Please design the axle for a small planet gear in a robot's joint drive. The gear comes with a 692ZZ ball bearing: 2 mm bore, 3 mm wide. The axle is carried at one end only, by a steel disc 2.5 mm thick with a 2.98 mm reamed hole.

The bearing's near face must stand 0.3 mm off the disc, and only its inner ring may be touched. Nothing may stand out beyond the disc's far side, where the next gear stage runs, or beyond the bearing's outer face.

Each of the gear's two tooth contacts pushes with up to 40 N in the same direction, so the axle sees 80 N at the middle of the bearing. It doesn't turn in the disc or in the bearing's inner ring. The drive is greased and closed. An arm holds 21 of these, which comes to 42,000 a year.

At 42,000 a year a stepped pin is best extruded cold from wire, here 23MnB4, with both diameters then ground in one holding so that they share an axis.

The thick end is 3.00 mm and presses into the 2.98 mm hole. It is 2.8 mm long: 2.5 mm fills the disc flush with its far side, and 0.3 mm stands out in front. That step is the shoulder that keeps the bearing off the disc, and it touches the inner ring alone.

The thin end is 3 mm long, as wide as the bearing, and 2.006 mm across, for a light press in the bore. Both ends have a 0.2 mm chamfer to start the fit.

The weakest section is at the step. The load acts 1.5 mm away, so bending is 80 × 1.5 = 120 N mm. On a 2 mm section that gives about 150 MPa, which bolt steel carries without hardening.

The model, in build123d:

```python
"""Input pin. Its shank is pressed in flush with the disc's far side, and is the shoulder for the inner ring of a planet's bearing.

z runs from the bearing's outer face toward the disc, whose near side lies at z = 3.3.
"""

from math import hypot
from typing import NamedTuple
from build123d import *

JOURNAL_FIT = 0.003
BORE_EDGE = 0.2


class Stage(NamedTuple):
    """A planetary stage with three planets. Bearing: bore, outside and width of what each runs on."""

    name: str
    module: float
    sun: int
    planet: int
    ring: int
    z: float
    face: float
    bearing: tuple
    pin_length: float

    @property
    def orbit(self):
        return self.module * (self.sun + self.planet) / 2

    @property
    def ratio(self):
        return 1 + self.ring / self.sun


INPUT = Stage("Input", module=0.3, sun=28, planet=29, ring=86, z=11.9, face=3, bearing=(2, 6, 3), pin_length=5.8)  # 692ZZ
INPUT_SHANK_R = 1.5


def broken(profile):
    """The corners of an outline; a third number chamfers that corner."""
    points = []
    for before, (r, z, *size), after in zip([profile[-1], *profile], profile, [*profile[1:], profile[0]]):
        if not size:
            points.append((r, z))
        for other in (before, after) if size else ():
            step = size[0] / hypot(other[0] - r, other[1] - z)
            points.append((r + (other[0] - r) * step, z + (other[1] - z) * step))
    return points


def outline(points):
    """A face within these corners, which looks up whichever way round they run."""
    turn = sum(a[0] * b[1] - b[0] * a[1] for a, b in zip(points, [*points[1:], points[0]]))
    return Face(Wire.make_polygon(points if turn > 0 else points[::-1]))


def turned(profile, mode=Mode.ADD):
    """Revolves (radius, z) corners about Z."""
    return revolve(Plane.XZ * outline(broken(profile)), Axis.Z, mode=mode)


INPUT_JOURNAL_R = INPUT.bearing[0] / 2 + JOURNAL_FIT
INPUT_PIN_PROFILE = [(0, 0), (INPUT_JOURNAL_R, 0, BORE_EDGE), (INPUT_JOURNAL_R, INPUT.face), (INPUT_SHANK_R, INPUT.face), (INPUT_SHANK_R, INPUT.pin_length, BORE_EDGE), (0, INPUT.pin_length)]

with BuildPart() as pin:
    turned(INPUT_PIN_PROFILE)

result = pin.part
```
